Twelve stator coils have to be joined in star, four in series to a phase, at one end of a 200 V servo motor that draws 0.86 A, and 3.5 A at peak. Each coil ends on two 0.6 mm pins. Seen from the stator's axis, the teeth stand at 6° and every 30° from there, and the pins of each lie 24.35 mm out along its tooth and 1.5 mm to either side. Three phase wires, 1.2 mm over their insulation, cross the joining piece and leave at 111°, passing down toward the core about 25 mm from the axis. Everything is potted between a 32.6 mm mandrel and a 55 mm bore, with 2.4 mm of height above the coil formers. We need 20,000 a year.

Twenty-four joints in fixed places suit a printed board: it drops over all the pins at once, and its tracks can't be crossed wrongly. It is etched FR4 in four layers, so that the phases and the star point can pass over one another.

Height sets the thickness. The phase wires lie on top and take about 1.25 mm of the 2.4 mm, so the board is 1 mm thick. Its bore of 34 mm leaves 0.7 mm of resin toward the mandrel. Its outside of 51.4 mm leaves 0.9 mm of board beyond the pin holes, and 1.8 mm for resin to flow past.

The pin holes are 0.85 mm, which gives 0.12 mm round each pin for solder and for the spread of 24 positions. The three phase holes are 1 mm, 18.6 mm from the axis and 13° apart about the exit. There a notch 6 mm wide, cut in to 22.6 mm from the axis, lets the three wires down side by side, between the pins of two teeth.

The model, in build123d:

```python
"""Connection ring."""

from functools import cache
from math import cos, radians, sin
from build123d import *

TEETH = 12
STATOR_TURN = 6
COIL_IN = 17.5
COIL_OUT = 23.5
TERMINAL = (1.7, 4.8, 3.6)
PIN_PITCH = 3
RING_D, RING_BORE, RING_T, RING_HOLE, RING_NOTCH, PHASE_R, PHASE_STEP, PHASE_HOLE = 51.4, 34, 1, 0.85, (6, 22.6), 18.6, 13, 1
LEAD_TURN = STATOR_TURN + 105


def polar(radius, angle):
    return radius * cos(radians(angle)), radius * sin(radians(angle))


TOOTH_TURNS = [STATOR_TURN + k * 360 / TEETH for k in range(TEETH)]


def shape(corners, plane=Plane.XY):
    """A polygon; a third number rounds that corner."""
    with BuildSketch(plane) as sketch:
        Polygon(*[corner[:2] for corner in corners], align=None)
        for radius in {corner[2] for corner in corners if len(corner) == 3}:
            places = [Vector(*corner[:2]) for corner in corners if corner[2:] == (radius,)]
            fillet([vertex for vertex in sketch.vertices() if any((Vector(vertex) - place).length < 1e-4 for place in places)], radius)
    return sketch.sketch


def box_corners(length, width, radius=0, x=0, y=0):
    return [(x + a * length / 2, y + b * width / 2, *[radius] * bool(radius)) for a, b in ((-1, -1), (1, -1), (1, 1), (-1, 1))]


def turned(corners, angle):
    return [(*tuple(Vector(x, y).rotate(Axis.Z, angle))[:2], *radius) for x, y, *radius in corners]


TOOTH_MID = (COIL_IN + COIL_OUT) / 2
COIL_X = COIL_OUT - TOOTH_MID
PIN_SPOTS = [(COIL_X + TERMINAL[0] / 2, s * PIN_PITCH / 2) for s in (-1, 1)]
PHASE_PADS = [polar(PHASE_R, LEAD_TURN + PHASE_STEP * s) for s in (-1, 0, 1)]


def terminal_spots():
    """Where the terminal pins pass through the connection ring, two for each tooth."""
    return [tuple(Vector(TOOTH_MID + x, y).rotate(Axis.Z, turn))[:2] for turn in TOOTH_TURNS for x, y in PIN_SPOTS]


def ring_rim():
    """The connection ring's outside, with a notch through which the phase wires leave."""
    width, floor = RING_NOTCH
    notch = shape(turned(box_corners(8, width, 1, floor + 4), LEAD_TURN))
    with BuildSketch() as sketch:
        Circle(RING_D / 2)
        add(notch, mode=Mode.SUBTRACT)
    return sketch.sketch


@cache
def make_connection_ring():
    with BuildPart() as ring:
        extrude(ring_rim(), RING_T)
        Hole(RING_BORE / 2)
        with Locations(*terminal_spots()):
            Hole(RING_HOLE / 2)
        with Locations(*PHASE_PADS):
            Hole(PHASE_HOLE / 2)
    return ring.part


result = make_connection_ring()
```
